- Joins a machine's hollow corner leg to its levelling foot.
- Above: the leg's open end, 150 x 150 mm outside and 138 inside, at 70 mm above the floor. The pad is welded to it.
- Below: a bought foot with an M24 stud on the leg's centre line. Its base is 25 mm high, and a 12 mm lock nut tightens against the pad from below.
- The machine must still go down by at least 5 mm from this height.
- Load: up to 13 kN upward through the stud, when the machine rocks on two feet.
- Quantity: 800 a year, four to a machine.

Between leg and floor there are 70 mm. Foot base and lock nut take 37, and 5 must stay free, so the pad can be 28 thick at most. It is 25, which leaves 8 mm to lower the machine and gives the M24 thread one diameter of length.

The stud pushes in the middle of the leg's hollow. Taken as a strip across 144 mm, less the hole, the pad sees 13,000 x 144 / 4 / 13,125 = 36 MPa, low for S235.

A 150 mm square covers the leg's end. It is sawn from 150 x 25 flat bar, so only two sides are cut, then bevelled, and drilled and tapped through in a jig.

The pad's sides lie flush with the leg's, so a fillet would have no ledge along them. Its four upper edges therefore have a 4 mm bevel at 45 degrees, to be filled by a weld all round. Along the sides, 2 mm of the leg's 6 mm wall still bear on the pad.

CAD program (CadQuery, mm):

```python
"""Foot pad. Its underside is z = 0, 45 above the floor; the leg stands on its top."""

import cadquery as cq

PAD, PAD_T = 150, 25
WELD_BEVEL = 4  # under the leg's 6 mm wall
FOOT_M = 24

pad = (
    cq.Workplane("XY")
    .box(PAD, PAD, PAD_T, centered=(True, True, False))
    .faces(">Z").edges().chamfer(WELD_BEVEL)  # filled by the weld to the leg
    .faces(">Z").workplane(origin=(0, 0, PAD_T)).hole(FOOT_M)
)

result = pad
```
